- The job is to guide and retain the turning half of a drone's rotor motor. The propeller is screwed to the motor's bell, so no drive torque passes through the shaft.
- Heights count from the motor's mounting face, z up.
- Bearings: two 6801, bore 12 mm, at z = 0 to 5 and 14 to 19. Their inner rings must slide, since a wave washer above them sets 40 N of preload.
- Below the lower bearing lies a 2.7 mm spacer, then a DIN 6799 size 9 clip, 1.1 mm thick.
- Bell hub: bore 12.5 mm from z = 22.5 to 26.5, then a recess of 17.2 mm up to z = 28.
- Propeller: seated at z = 28, bore 10 mm, 9 mm thick.
- Thrust: 82 N upward, at up to 3,300 rpm.
- Rain falls on the top end; mass counts.
- Number: 150 a year.

The bell pulls upward, so the shaft needs a positive stop at each end. A 17 mm head, 1.5 mm thick, lies in the bell's recess and takes the thrust. At the bottom the clip passes it to the spacer and the lower bearing. The press fit in the bell, 12.52 mm in a 12.5 mm bore, only keeps the two turning together and true. It is light because the seat is hollow: by the thick-ring formulas, 0.02 mm in the bell's 32 mm aluminium hub squeezes the seat with about 50 MPa, and the wall of its 7 mm bore then bears 2 × 50 MPa / (1 − (7 / 12.52)²) = 145 MPa, where 303 yields at about 240 MPa. A press of 0.06 mm would put about 435 MPa on that wall.

The journal is 11.988 mm, a g6 fit, so both inner rings can slide under the washer's 40 N. Above the head, a 9.95 mm pilot 6 mm high centres the propeller.

A 7 mm bore from below saves about 11 g. It stops at z = 30, and the solid top keeps rain out. At the clip's groove, 9 mm across, 1 mm of wall remains: (82 + 40) N / 25 mm² = 5 MPa.

I turn it from 303 stainless bar, which cuts cleanly and needs no coating on the close fits.

CAD program (CadQuery, mm):

```python
"""Motor shaft. The motor's mounting face is at z = 11 here, so heights are 11 mm more than in the brief."""

import cadquery as cq

FLOOR_Z = 11
BASE_H = 19
SHAFT_D = 12
SPACER_L = 2.7
WAVE_H = 0.8
CLIP_D = 9
CLIP_T = 1.1
BASE_TOP = FLOOR_Z + BASE_H
PROP_Z = 39
BELL_UNDER = BASE_TOP + SPACER_L + WAVE_H
SHAFT_HEAD_D, SHAFT_HEAD_T, PROP_BORE = 17, 1.5, 10
BELL_BORE, BELL_PRESS = 12.5, 0.02  # a press of 0.06 would make the hollow seat yield
JOURNAL_PLAY = 0.012  # g6: the shaft slides through both inner rings, so the wave washer sets their preload
CLIP_Z = FLOOR_Z - SPACER_L - CLIP_T
JOURNAL_R, SHAFT_SEAT_R = (SHAFT_D - JOURNAL_PLAY) / 2, (BELL_BORE + BELL_PRESS) / 2
SHAFT_OUT = [(JOURNAL_R, CLIP_Z - 2), (JOURNAL_R, BELL_UNDER), (SHAFT_SEAT_R, BELL_UNDER + 0.5), (SHAFT_SEAT_R, PROP_Z - SHAFT_HEAD_T),
             (SHAFT_HEAD_D / 2, PROP_Z - SHAFT_HEAD_T), (SHAFT_HEAD_D / 2, PROP_Z), (PROP_BORE / 2 - 0.025, PROP_Z), (PROP_BORE / 2 - 0.025, PROP_Z + 6), (0, PROP_Z + 6)]
SHAFT_BORE, SHAFT_BORE_TOP = 7, PROP_Z + 2  # hollow from below, shut against rain at the top
SHAFT_IN = [(SHAFT_BORE / 2, CLIP_Z - 2), (SHAFT_BORE / 2, SHAFT_BORE_TOP), (0, SHAFT_BORE_TOP)]

shaft = (
    cq.Workplane("XZ")
    .polyline([*SHAFT_OUT, *SHAFT_IN[::-1]])
    .close()
    .revolve(360, (0, 0), (0, 1))
    .faces(">Z").edges().chamfer(0.5)
    .faces("<Z").edges(cq.selectors.RadiusNthSelector(-1)).chamfer(0.5)
)

clip_groove = (
    cq.Workplane("XY", origin=(0, 0, CLIP_Z + CLIP_T))
    .circle(CLIP_D / 2 + 3)
    .circle(CLIP_D / 2)
    .extrude(-CLIP_T - 0.05)
)

result = shaft.cut(clip_groove)
```
